To stain 25 microscope grids at once, each a 3.05 mm disc of thin metal, this holder keeps them standing in a round liquid cavity 33 mm across and 3.5 deep, edge-on to a flow that runs straight across it, and also seals that cavity. It is pushed into a door seat 44 mm across and 3.3 deep with a slot 10.6 wide to one side, square to the flow and ending 36 from the seat's centre, over a bonded 0.3 mm spring-steel backing. When the door shuts, a ring 33 to 35 mm in diameter on the chamber stops 0.2 mm short of the door's face. The user loads it by hand, out of the door. It meets uranyl acetate and lead citrate up to 40 °C and cold 3% nitric acid, and 80 are needed a year.

The holder has to grip thin discs gently and seal as well, which suits soft silicone of Shore 30 A. It is cut from cured 4 mm sheet: that has finished shrinking, so the slits don't gape later.

In the 3.3 mm seat, over the backing, the plate stands 1 mm proud. The ring therefore presses 0.8 mm into it, a 20% squeeze. At 44.6 mm across it is a push fit.

A knife makes 25 slits, 3 long and 0.8 deep, in five rows at 4.5 mm pitch. Bending the plate opens them, and laid flat they close on the grids' rims. Each grid then stands 2.25 mm into the 3.5 mm cavity, clear of its floor by 1.25. The corner grids stay 2.6 mm from the cavity's wall. A 10 mm tab fits the slot, so the slits always lie along the flow, and it gives fingers a hold.

The model, in build123d:

```python
"""Grid plate. Silicone, Shore 30 A, cut from cured sheet and bonded cold to its primed backing, so that no shrinkage draws the slits open; z = 0 is its slit face.
Bent, it opens its slits; flat, and pressed into the door, it shuts them on the grids' rims."""

from build123d import *

GRID_PLATE_D = 44
GRID_PLATE_T = 4
GRID_PLATE_GRIP = 0.6
TAB_W = 10
TAB_END = 28
SLIT_L, SLIT_W, SLIT_DEEP = 3, 0.02, 0.8  # knife slits for the rim of a 3.05 mm TEM grid, as wide as a grid holds them open
SLITS = [(4.5 * i, 4.5 * j) for i in range(-2, 3) for j in range(-2, 3)]
CUT = Mode.SUBTRACT


def grid_plate_outline(inset=0):
    with BuildSketch() as shape:
        Circle((GRID_PLATE_D + GRID_PLATE_GRIP) / 2 - inset)  # a push fit in the door
        RectangleRounded(TAB_END - inset, TAB_W - 2 * inset, 2 - inset, align=(Align.MIN, Align.CENTER))
    return shape.sketch


with BuildPart() as plate:
    extrude(grid_plate_outline(), -GRID_PLATE_T)
    with BuildSketch(), Locations(*SLITS):
        Rectangle(SLIT_W, SLIT_L)
    extrude(amount=-SLIT_DEEP, mode=CUT)

result = plate.part
```
